- Datum: the piston's front clamping face; distances run rearward.
- Function: seal a 50 mm air cylinder and drive its rod.
- Rod stub: 12.975 mm diameter, 18 mm long, M12 x 1.25 over its last 10 mm, relieved from 5.5 to 8 mm. Nut: 18 mm across flats, 10.8 mm high, socket-turned, 10 kN preload.
- In front: a 47 mm disc traps a magnet ring, 49 x 38 x 3 (±0.1), that must not be clamped.
- Rings: seal 50 x 41 x 3, split guide ring 50 x 47 x 4, O-ring 13 x 1.5 on the stub.
- Rear bumper: 42 x 30 x 3.5, bead 43 x 1; meets the end wall at 19.5 mm.
- There, air enters through the bore's wall at 15 to 18 mm.
- Loads: 15 bar proof, 6.4 kN blows on the bumper, 6.9 kN on the disc.
- 2,000 a year, -10 to 60 °C.

Length is scarce, so the nut sits in a recess 26 mm wide and 12 mm deep, which has room for the socket. The nut ends 1.2 mm inside the rear face. A 6 mm web remains to carry the load, and end blows bend it both ways, so the recess has R1.5 in its corner. Its fatigue life is still to be tested.

The piston is turned from 6061-T6 bar. Grooves, bumper seat and reamed 13 mm pilot come from one chucking, which keeps the rings true to the rod.

The magnet sits on a hub 3.2 mm high. Even a 3.1 mm magnet is not clamped, and the nut's force goes through the hub.

The lands are 49.5 mm across, so the guide ring touches the bore and the metal does not. The last 3 mm are relieved to 46 mm, leaving a 2 mm gap for air at the rear stop. The bumper's bead snaps into an undercut 43.2 mm across.

CAD program (FreeCAD, mm):

```python
"""Piston; z = 0 is its rear face and z runs forward, so the brief's datum is at z = 18."""

import FreeCAD as App
import Part
from FreeCAD import Vector

EDGE = 0.2  # broken edges
RIM = 0.3  # chamfers of seats for rubber
LEAD = 0.5  # chamfers of turned outer corners
GLAND_DEPTH, GLAND_W = 1.15, 2  # 23% squeeze (11 to 30% at the limits), 77% fill
PISTON_D, PISTON_L = 49.5, 18
RELIEF_D, PISTON_RELIEF_L = 46, 3  # stands back from the rear air passage
PISTON_SEAL_ID = 41
PISTON_SEAL_Z, PISTON_SEAL_GROOVE_W = 4.5, 3.5  # 12% squeeze, 83% fill
WEAR_ID = 47
WEAR_W = 4
WEAR_Z, WEAR_GROOVE_W = 9.5, WEAR_W + 0.2
PILOT_D = 13  # reamed H7; it and its O-ring pass clear over the stub's thread
PISTON_GLAND_D = PILOT_D + 2 * GLAND_DEPTH
NUT_RECESS_D, NUT_RECESS_L = 26, 12  # takes an 18 mm socket
RECESS_R = 1.5  # at the recess's floor, which the blows at the stroke's ends bend both ways
BUMPER_OD = 42
BEAD_D, BEAD_H = BUMPER_OD + 1, 1
SEAT_L, UNDERCUT_D, UNDERCUT_W = 2, BEAD_D + 0.2, BEAD_H + 0.2
MAGNET_ID = 38
MAGNET_H = 3
HUB_D, HUB_L = MAGNET_ID - 0.3, MAGNET_H + 0.2  # the nut's force passes the magnet by
SKIRT_L = PISTON_L - HUB_L


def circles(part, d, z):
    """The round edges about z of that diameter at that height."""
    return [e for e in part.Edges if isinstance(e.Curve, Part.Circle)
            and abs(2 * e.Curve.Radius - d) < 1e-3 and (e.Curve.Center - Vector(0, 0, z)).Length < 1e-3]


def revolved(points):
    """The solid of a closed (radius, z) profile turned about z."""
    corners = [Vector(r, 0, z) for r, z in points]
    return Part.Face(Part.makePolygon(corners + corners[:1])).revolve(Vector(0, 0, 0), Vector(0, 0, 1), 360)


def bumper_seat():
    """The room of a bumper's undercut seat, from z = 0 downward."""
    return revolved([(0, 0), (0, -SEAT_L), (UNDERCUT_D / 2, -SEAT_L), (UNDERCUT_D / 2, UNDERCUT_W - SEAT_L), (BUMPER_OD / 2, UNDERCUT_W - SEAT_L),
                     (BUMPER_OD / 2, -RIM), (BUMPER_OD / 2 + RIM, 0)])


def groove(root_d, outer_d, z, width):
    """The room of an outside groove with broken edges."""
    r, top = root_d / 2, outer_d / 2
    return revolved([(r, z), (top - EDGE, z), (top + EDGE, z - 2 * EDGE), (top + EDGE, z + width + 2 * EDGE), (top - EDGE, z + width), (r, z + width)])


piston = Part.makeCylinder(RELIEF_D / 2, PISTON_RELIEF_L)
piston = piston.multiFuse([
    Part.makeCylinder(PISTON_D / 2, SKIRT_L - PISTON_RELIEF_L, Vector(0, 0, PISTON_RELIEF_L)),
    Part.makeCylinder(HUB_D / 2, HUB_L, Vector(0, 0, SKIRT_L)),
]).removeSplitter()
for d, z in ((RELIEF_D, 0), (PISTON_D, PISTON_RELIEF_L), (PISTON_D, SKIRT_L), (HUB_D, PISTON_L)):
    piston = piston.makeChamfer(LEAD, circles(piston, d, z))
piston = piston.cut(groove(PISTON_SEAL_ID, PISTON_D, PISTON_SEAL_Z, PISTON_SEAL_GROOVE_W))
piston = piston.cut(groove(WEAR_ID, PISTON_D, WEAR_Z, WEAR_GROOVE_W))
piston = piston.cut(bumper_seat().rotated(Vector(0, 0, 0), Vector(1, 0, 0), 180))
piston = piston.cut(Part.makeCylinder(NUT_RECESS_D / 2, NUT_RECESS_L))
piston = piston.makeFillet(RECESS_R, circles(piston, NUT_RECESS_D, NUT_RECESS_L))
piston = piston.cut(Part.makeCylinder(PILOT_D / 2, PISTON_L))
piston = piston.cut(Part.makeCylinder(PISTON_GLAND_D / 2, GLAND_W, Vector(0, 0, PISTON_L - GLAND_W)))
piston = piston.makeChamfer(RIM, circles(piston, PISTON_GLAND_D, PISTON_L) + circles(piston, PILOT_D, PISTON_L - GLAND_W))

result = piston
Part.show(result)
```
